- Interrupts the light beam of a fork switch, to tell a linear axis where its home position is.
- Datum: a flat seat on the carriage's side, with z = 0 at its two M3 threads, 12 mm either side of the carriage's middle and 7 mm deep. The seat is 60 mm wide and runs from z 5 down to z -9.
- The switch is fixed to the machine body below and opens upward. Its gap is 5 mm wide, centred 7.7 mm out from the seat. The fork's tips are at z -11.5 and the gap's floor at z -20.5.
- At home the switch is under the carriage's middle. The beam must stay blocked from 25 mm before home to 24.5 mm past it, where an emergency stop ends.
- Passes at up to 3 m/s without touching. Dry hall with cardboard dust.
- 400 needed a year.

The signal comes from a clean edge that passes through a 5 mm gap, so a thin, stiff blade is all that is needed. Stainless sheet of 1.2 mm leaves 1.9 mm on each side of the blade and needs no coating.

The blade is 50 mm long, 25 mm each way from the carriage's middle. That keeps the beam blocked to the end of an emergency stop, with 0.5 mm to spare. It dips 5 mm into the fork and stays 4 mm off the floor.

The seat and the gap lie in different planes, so the sheet steps outward by 7.1 mm between an upright tab and the blade. The step passes 4.9 mm over the fork's tips. The tab is 42 mm wide and has two 3.4 mm holes.

The outline is laser-cut. Both bends have a 1.2 mm inside radius and are formed in one stroke by an offset tool in a press brake, because so short a step leaves little room for ordinary brake dies.

The part in CadQuery (millimetres):

```python
"""Flag."""

import cadquery as cq

CLEAR = {3: 3.4, 4: 4.5, 5: 5.5, 6: 6.6}
SWITCH_STANDS = 13.4
FLAG_LENGTH, FLAG_SHEET, FLAG_TOP_H, FLAG_STEP_H, FLAG_EDGE_H = 50, 1.2, 114.5, 104, 93.5
FLAG_TAB, FLAG_SHOULDER_H = 42, 107.5
FLAG_SEAT_DEPTH = 1
FLAG_SCREW_XS, FLAG_SCREW_H = (-12, 12), 110


def folded_flag():
    """y = 0 is its seat on the carriage and z = 0 the height of its screws."""
    blade = -FLAG_SEAT_DEPTH - SWITCH_STANDS / 2
    top, step, edge = (h - FLAG_SCREW_H for h in (FLAG_TOP_H, FLAG_STEP_H, FLAG_EDGE_H))
    front, back = blade - FLAG_SHEET / 2, blade + FLAG_SHEET / 2
    under, over = step - FLAG_SHEET / 2, step + FLAG_SHEET / 2
    body = (
        cq.Workplane("YZ")
        .polyline([
            (0, top), (0, under), (back, under), (back, edge),
            (front, edge), (front, over), (-FLAG_SHEET, over), (-FLAG_SHEET, top),
        ])
        .close()
        .extrude(FLAG_LENGTH / 2, both=True)
    )
    inside, outside = FLAG_SHEET, 2 * FLAG_SHEET
    for y, z, radius in (
        (0, under, outside),
        (-FLAG_SHEET, over, inside),
        (front, over, outside),
        (back, under, inside),
    ):
        body = body.edges(cq.selectors.NearestToPointSelector((0, y, z))).fillet(radius)
    return body


shoulders = (
    cq.Workplane("XZ")
    .pushPoints([(s * FLAG_LENGTH / 2, FLAG_TOP_H - FLAG_SCREW_H) for s in (-1, 1)])
    .rect(FLAG_LENGTH - FLAG_TAB, 2 * (FLAG_TOP_H - FLAG_SHOULDER_H))
    .extrude(FLAG_SHEET)
)
screws = (
    cq.Workplane("XZ")
    .pushPoints([(x, 0) for x in FLAG_SCREW_XS])
    .circle(CLEAR[3] / 2)
    .extrude(FLAG_SHEET)
)

result = folded_flag().cut(shoulders).cut(screws)
```
